- Holds one disposable pipette tip and leads air to it. Heights are from the lower end of the tip's cup.
- Tip: bore 4.45 mm, narrowing to 3.3 mm over the lowest 1.6 mm; three sprung barbs on a 3.8 mm circle at 6.5 mm. It must push off with at most 5 N.
- Carrier above: plain bore of 4.65 mm from 20.6 mm up to a shoulder at 28 mm, then an M4 × 0.75 thread 6.2 mm deep.
- Bought O-rings: 2.6 × 1 mm for the tip, 3 × 1 mm for the carrier.
- An ejector sleeve of 5 mm bore surrounds it from 7.8 to 17 mm. The user takes the fitting out downward through this sleeve, rings included.
- Sideways knock at the lower end: 20 N.
- Steam at 121 °C, 70% ethanol.
- 32,000 a year. Mould core pins may not exceed 12 diameters.

Steam at 121 °C and a 20 N knock call for PEEK. Both seal grooves reach about 65 MPa: 20 N × 5.2 mm / 1.64 mm³ at the lower one, 167 N·mm / 2.5 mm³ at the upper; PEEK bears about 95 MPa.

The nose is 4.4 mm across and tapers to 3.3 mm, as the cup does. On its 2.65 mm groove root the lower ring stands 4.65 mm across, a 10% squeeze in the cup. The barbs hook behind the nose on a 34° ramp, shallow enough for the sleeve to push them off.

A 4.6 mm shank fills the carrier's plain bore, which takes the bending off the thread. A 2 mm hexagon in the nose lets a key unscrew the fitting from below; it stops 1.2 mm short of the groove.

It is moulded. Two core pins meet halfway along the 33 mm airway, each 16.5 mm long and 1.45 mm in mean diameter: 11.4 diameters, to be tested. The grooves are turned, so no parting line crosses a seal.

The part in OpenSCAD (millimetres):

```openscad
// Tip fitting. The tip's bore of 4.45 seals on the lower O-ring; its three clips hook behind the nose, on a ramp that the ejector can push them over.
// A hexagon key in the nose unscrews the fitting, which comes out through its sleeve with both rings on it.

$fn = 96;

NOSE = 4.4;
NOSE_L = 6.1;
NOSE_END = 3.3;
NOSE_TAPER = 1.6;
CLIP_NECK = 3.6;
CLIP_RAMP = 0.6;
SHANK = 4.6;
SEAL_Z = 4.6;
SEAL_ROOT = 2.65;
SEAL_GROOVE = 1.2;
FITTING_BORE = 1.6;
FITTING_SEAT = 28;
HEX_KEY = 2;
HEX_DEPTH = 2.8;
THREAD = 4;
THREAD_L = 5;
STEM_SEAL_ID = 3;
STEM_SEAL_Z = 25.6;
SLEEVE_Z = 7.8;
eps = 0.01;

// A round solid about Z from corners [diameter, z].
module turned(profile) {
    rotate_extrude()
        polygon([for (p = profile) [p[0] / 2, p[1]]]);
}

grooved = true;

end = FITTING_SEAT + THREAD_L;

difference() {
    turned([
        [FITTING_BORE, 0], [NOSE_END, 0], [NOSE, NOSE_TAPER], [NOSE, NOSE_L],
        [CLIP_NECK, NOSE_L + CLIP_RAMP], [CLIP_NECK, SLEEVE_Z],
        [SHANK, SLEEVE_Z + 0.8], [SHANK, FITTING_SEAT],
        [THREAD, FITTING_SEAT], [THREAD, end],
        [FITTING_BORE, end], [FITTING_BORE - 0.31, end / 2]
    ]);

    translate([0, 0, -eps])
        cylinder(r = (HEX_KEY / 2 + 0.02) / cos(30), h = HEX_DEPTH + eps, $fn = 6);

    if (grooved)
        for (seal = [[SEAL_ROOT, SEAL_Z], [STEM_SEAL_ID, STEM_SEAL_Z]])
            translate([0, 0, seal[1] - SEAL_GROOVE / 2])
                turned([[seal[0], 0], [6, 0], [6, SEAL_GROOVE], [seal[0], SEAL_GROOVE]]);
}
```
